Under a lathe's discharge hood, a gate holds back each finished part until the door has moved, then swings down to drop it. Wanted is the bearing for the free end of the gate's shaft.

- Datum: the shaft's axis; "up" is square to the hood's floor.
- The shaft has a diameter of 16 and turns by 75 degrees, slowly, once for each part.
- The floor is 2 mm steel sheet. Its underside lies 5.5 above the axis, and it begins 12 behind it.
- The gate's edge sweeps past in front of and below the shaft, at a radius of 19.7.
- To take the gate out, the shaft is slid 9 lengthwise. It must then be free of the bearing, beyond which it stands out by 2.
- Load: a gate that jams at its front edge presses with up to 80 N across the shaft.
- Wet with coolant; no lubrication.
- 60 pieces a year.

A plate on edge is enough here. It is laser-cut from S235, 6 thick, and welded under the floor. The thickness follows from the way the gate comes out: 6 of bearing and 2 of shaft beyond it make 8, and the shaft slides 9.

The eye is 30 high round a bore of 16.3. That play lets the shaft turn in the wet without grease. The eye's front corners are rounded by 12, so they reach 16.2 from the axis. Left square they would reach 21.2, and the gate's edge, which passes at 19.7, would strike the lower one.

A tapering arm runs back to 50 behind the axis and gives 38 of contact under the floor for the weld. Where the floor begins, the plate is about 20 deep: 80 N x 12 mm / (6 x 20² / 6) = 2.4 MPa.

CAD program (CadQuery, mm):

```python
"""Gate lug."""

import cadquery as cq

T = 2
GATE_Y = (-101, 8)
GATE_SHAFT_D = 16
GATE_LUG_X = (40, 46)

HOOD_FLOOR_Y, HOOD_FLOOR_Z = GATE_Y[1] + 4, GATE_SHAFT_D / 2 - 0.5  # the floor's front edge and its top, from the shaft's axis

under = HOOD_FLOOR_Z - T
lug = (
    cq.Workplane("YZ", origin=(GATE_LUG_X[0], 0, 0))
    .polyline([
        (-15, -15),
        (15, -15),
        (50, under - 8),
        (50, under),
        (HOOD_FLOOR_Y - 1, under),
        (HOOD_FLOOR_Y - 1, 15),
        (-15, 15),
    ])
    .close()
    .extrude(GATE_LUG_X[1] - GATE_LUG_X[0])
)
lug = lug.edges("|X").edges(">Z").edges(">Y").fillet(4)
lug = lug.edges("|X and (<Y or <Z)").fillet(12)
lug = lug.faces("<X").workplane(origin=(0, 0, 0)).hole(GATE_SHAFT_D + 0.3)

result = lug
```
